A robot arm's links are carbon-fibre tubes, 39 mm outside and 35 mm inside, and each tube end needs a fitting that takes screws. The tube has three 2.7 mm radial holes, 120 degrees apart and 3.5 mm from its end. Against that end comes an aluminium foot with a raised face 29.96 mm across, which stands 1.85 mm above its rim. Six M2.5 screws pass through this face on a 24 mm circle and reach 5.3 or 6.1 mm beyond it, depending on the foot; one of the radial holes lies midway between two of them. The foot must be clamped on the raised face, not on its rim. Leads need a 16 mm way through the middle. The joint sees up to 20 N m, in twist or bending, in dry rooms. We need 400 a year.

The screws need metal and the tube needs a wide bond, so I turn a stepped sleeve from 6061 bar, then drill and tap it in a jig. It is anodised before bonding.

Outside it measures 34.8 mm, which leaves 0.1 mm all round for adhesive, with a 1 mm chamfer to lead it in. It is 22 mm long. In twist, the bond sees 20 000 / (2π × 17.4² × 21) = 0.5 MPa.

The end has a recess 30 mm across and 1.7 mm deep, whose floor takes the foot's raised face. As that face is 1.85 mm high, the foot's rim stays 0.15 mm clear of the sleeve and the tube. That floor is 5.8 mm thick and threaded right through, so the shorter screws engage over 5.3 mm and the longer ones over all of it. The three radial M2.5 threads enter the same floor between the axial ones and back up the bond.

Beyond the floor the bore opens to 31.8 mm, leaving a 1.5 mm wall, as only the adhesive loads it there.

The part in build123d (millimetres):

```python
"""Tube sleeve."""

import math
from typing import NamedTuple
from build123d import *

PITCH = {1.6: 0.35, 2: 0.4, 2.5: 0.45, 3: 0.5}
LEAD = 0.3  # lead-in on seats and spigots
DRILL_POINT = 0.3  # length of a 118 degree point, in diameters
FLANGE_R = 12
PILOT_R = 15
PILOT_H = 1.7  # how far the foot's raised face enters the sleeve
RECESS_H = PILOT_H
CABLE_BORE_R = 8
TUBE_BORE_R = 17.5
BOND_GAP = 0.1
SLEEVE_L, SLEEVE_FLOOR, SLEEVE_BORE_R = 22, 7.5, 15.9
TUBE_SCREW_Z = 3.5
UP = (0, 0, 1)
DOWN = (0, 0, -1)


class Holes(NamedTuple):
    """Equal holes. places: (mouth, way in). d is the thread's size if tapped; depth is that of the drill's full diameter."""

    places: list
    d: float
    depth: float
    through: bool = False
    thread: float = 0  # tapped length
    sink: float = 0  # 90 degree countersink, across
    recess: tuple = ()  # counterbore: across, depth
    reamed: bool = False

    @property
    def core(self):
        """The drill that starts them."""
        return self.d - PITCH[self.d] if self.thread else round(self.d - 0.2, 1) if self.reamed else self.d


def tapped(places, d, length, through=False):
    return Holes(places, d, length if through else length + 2 * PITCH[d], through, length)


def polar(r, angle):
    return r * math.cos(math.radians(angle)), r * math.sin(math.radians(angle))


def spread(count, start=0):
    return [start + 360 / count * k for k in range(count)]


def axial(points, z, way=DOWN):
    return [((x, y, z), way) for x, y in points]


def radial(r, angles, z):
    return [((*polar(r, a), z), (*polar(-1, a), 0)) for a in angles]


def mouth(at, way):
    """The place of a hole or screw: its z points out of the work."""
    return Plane(at, z_dir=-Vector(way)).location


def outline(points, plane=Plane.XY):
    """A closed outline; a third number rounds that corner."""
    with BuildSketch(plane) as sketch:
        area = sum(a[0] * b[1] - b[0] * a[1] for a, b in zip(points, points[1:] + points[:1]))
        Polygon(*[p[:2] for p in (points if area > 0 else points[::-1])], align=None)
        for x, y, *r in points:
            if r:
                fillet(sketch.vertices().sort_by_distance((x, y, 0))[0], r[0])
    return sketch.sketch


def turn(profile):
    """Revolves a half section (r, z) about z."""
    revolve(outline(profile, Plane.XZ), Axis.Z)


def drill(*rows):
    for h in rows:
        r = (h.d if h.through else h.core) / 2
        side = [(h.d / 2, 0.3)]
        if h.sink:
            side = [(h.sink / 2, 0.3), (h.sink / 2, 0), (h.d / 2, (h.d - h.sink) / 2)]
        if h.recess:
            side = [(h.recess[0] / 2, 0.3), (h.recess[0] / 2, -h.recess[1]), (h.d / 2, -h.recess[1])]
        if r < h.d / 2:
            side += [(h.d / 2, -(sized := h.thread or h.depth - 0.5)), (r, -sized)]
        with BuildPart(mode=Mode.PRIVATE) as cutter:
            turn([(0, 0.3), *side, (r, -h.depth), (0, -h.depth - (0 if h.through else 2 * r * DRILL_POINT))])
        with Locations(*[mouth(*p) for p in h.places]):
            add(cutter.part, mode=Mode.SUBTRACT)


SEAT_SCREWS = [polar(FLANGE_R, a) for a in spread(6)]  # these hold the foot on the sleeve


def recess(z, way):
    """The bore that takes the foot's raised face, from an end at z."""
    return [(PILOT_R + LEAD, z), (PILOT_R, z + way * LEAD), (PILOT_R, z + way * RECESS_H)]


SLEEVE_R = TUBE_BORE_R - BOND_GAP
SLEEVE_OUTSIDE = [(SLEEVE_R - 1, SLEEVE_L), (SLEEVE_R, SLEEVE_L - 1), (SLEEVE_R, 0)]
SLEEVE_BORE = [(SLEEVE_BORE_R, SLEEVE_L), (SLEEVE_BORE_R, SLEEVE_FLOOR), (CABLE_BORE_R + 0.5, SLEEVE_FLOOR), (CABLE_BORE_R, SLEEVE_FLOOR - 0.5), (CABLE_BORE_R, RECESS_H)]
SLEEVE_THREADS = tapped(axial(SEAT_SCREWS, RECESS_H, UP), 2.5, SLEEVE_FLOOR - RECESS_H, True)
SLEEVE_SIDE_THREADS = tapped(radial(SLEEVE_R, spread(3, 90), TUBE_SCREW_Z), 2.5, 4.5)

with BuildPart() as part:
    turn(SLEEVE_OUTSIDE + recess(0, 1) + SLEEVE_BORE[::-1])
    drill(SLEEVE_THREADS, SLEEVE_SIDE_THREADS)

result = part.part
```
